The balance's moving hanger stands behind the pan's axis, so an arm must reach forward to carry the pan's post. Use the hanger's top face as zero height and measure rearward from the pan's axis.

The hanger offers a flat 31 mm wide, from 19 to 26 mm behind the axis, with two M3 threads at 22.5 mm, 14 mm apart. The post has an 8 mm stem, which slides and tips in the arm, and a 16 mm flange that is pulled up against the arm's underside. The pull comes from a spring on the arm, 10.5 mm across and 10.5 mm long when fitted; the clip above it lies 13.5 mm over the flange. A ceiling, open round the spring, begins at +8.5 mm.

The pan carries 2.16 N; a hard push puts 17 N on the arm. A strong magnet sits nearby. We need 3,000 a year.

Post and spring settle the thickness: 13.5 mm from flange to clip, less 10.5 mm of spring, leaves 3 mm. A flat plate at that height needs no bends, so I cut it on the laser from 6061-T6. Aluminium is light and the magnet does not pull it.

The hole for the stem is 8.6 mm. Its 0.3 mm of play all round lets the post tip, and the spring still has a ring of nearly 1 mm to stand on. Here the arm is 20 mm wide, so the 16 mm flange bears on metal right out to its edge, where it pivots when it tips.

Towards the hanger the arm widens to 24 mm. A 17 N push acts 19 mm in front of the hanger's edge and gives 6 x 17 x 19 / (24 x 3²) = 9 MPa, so strength is no concern. The screw heads end 5.4 mm above the hanger, under the ceiling.

The part in CadQuery (millimetres):

```python
"""Pan arm. Z = 0 is the hanger's top face; Y runs rearward, with the pan's axis at y = -4."""

import cadquery as cq

CLEAR = 3.4
PAN_Y = -4
CONE_D = 8
ARM_T = 3
ARM_SCREWS = [(-7, 18.5), (7, 18.5)]

arm = (
    cq.Workplane("XY")
    .polyline([(9, PAN_Y - 9), (12, 14), (12, 23), (-12, 23), (-12, 14), (-9, PAN_Y - 9)])
    .close()
    .extrude(ARM_T)
)
arm = arm.edges("|Z").edges(">>Y[1]").fillet(3)
arm = arm.edges("|Z").edges("<Y").fillet(8)
arm = arm.edges("|Z").edges(">Y").fillet(2)

result = (
    arm.faces(">Z")
    .workplane(origin=(0, 0, 0))
    .pushPoints([(0, PAN_Y)])
    .hole(CONE_D + 0.6)
    .faces(">Z")
    .workplane(origin=(0, 0, 0))
    .pushPoints(ARM_SCREWS)
    .hole(CLEAR)
)
```
